- Turns a slider's straight travel into the angle of a spectrophotometer's grating. Wavelength is 2 x 833 nm x the sine of that angle.
- Needed: up to 1100 nm within 51 mm of travel from zero; steps of 0.5 nm or less from a slider that moves 0.01 mm a step; right to 1 nm.
- Datum: spindle's axis; z = 0 at its shoulder.
- Spindle: 7.96 mm, with a flat 3.5 mm from the axis. Seen from above, the flat faces 109.3° anticlockwise from the arm's length.
- The slider's flat face, 51 to 81 mm from the axis and above z = 8 mm, bears on a 5 mm steel pin in the arm with up to 2.8 N.
- A spring pulls with up to 10 N on a 3 mm post, 22 mm from the axis towards the pin.
- Room: z = -1 mm to the grating holder's underside at 6 mm.
- 10 to 35 °C. 1,000 a year.

With 75 mm between spindle and pin, each millimetre of travel is 2 x 833 / 75 = 22.2 nm. The range then ends at 1100 / 22.2 = 49.5 mm, inside the 51 mm, and one step is 0.22 nm.

This length sets the scale: an error of 0.05 mm would be worth 0.7 nm at 1100 nm. The outline is therefore laser-cut from 6 mm plate, but the bores for spindle, post and pin are reamed in one jig. Aluminium grows, and over 25 K that costs 1100 x 0.000023 x 25 = 0.6 nm, which I accept.

The arm tapers from 18 mm at the hub to 10 mm at the tip. Even at 10 mm throughout, and without the spring's pull against it, 2.8 N would bend it by only 2.8 x 75³ / (3 x 69,000 x 500) = 0.011 mm, or 0.25 nm.

The pin is pressed into a 4.98 mm bore, so it cannot rock. An M3 thread through the hub's side, at 109.3° to the arm, takes a set screw onto the spindle's flat.

CAD program (CadQuery, mm):

```python
"""Sine arm."""

from math import asin, atan2, cos, degrees, radians, sin
import cadquery as cq


def polar(r, angle):
    return cq.Vector(r * cos(radians(angle)), r * sin(radians(angle)))


def heading(a, b):
    return degrees(atan2(b.y - a.y, b.x - a.x))


PRESS = 0.02
BEAMS = (-66, 10)
FOCUS = 200
EXIT = cq.Vector(5, BEAMS[0])
WALK = cq.Vector(0, 7)  # the beam meets the collimator this far to either side of its middle
COLLIMATOR = EXIT + cq.Vector(FOCUS - 3, 0) + WALK  # a tilted sphere focuses short
GRATING = cq.Vector(85, -100)
SINE_L = 75
ARM_T = 6
ARM_HUB = 18
ARM_TIP = 10
ARM_PIN = 5
ARM_POST = 22
SPINDLE_D = 8
ZERO_ORDER = heading(GRATING, COLLIMATOR)

flank = degrees(asin((ARM_HUB - ARM_TIP) / 2 / SINE_L))
hub, tip = polar(ARM_HUB / 2, -flank), cq.Vector(0, -SINE_L) + polar(ARM_TIP / 2, -flank)

arm = (
    cq.Workplane("XY")
    .moveTo(hub.x, hub.y)
    .threePointArc((0, ARM_HUB / 2), (-hub.x, hub.y))
    .lineTo(-tip.x, tip.y)
    .threePointArc((0, -SINE_L - ARM_TIP / 2), (tip.x, tip.y))
    .close()
    .extrude(ARM_T)
)
for d, y in ((SPINDLE_D, 0), (3, -ARM_POST), (ARM_PIN - PRESS, -SINE_L)):
    arm = arm.cut(cq.Workplane("XY").moveTo(0, y).circle(d / 2).extrude(ARM_T))

across = cq.Plane(origin=(0, 0, ARM_T / 2), xDir=(0, 0, 1), normal=polar(1, ZERO_ORDER))
arm = arm.cut(cq.Workplane(across).circle(3 / 2).extrude(ARM_HUB))

result = arm
```
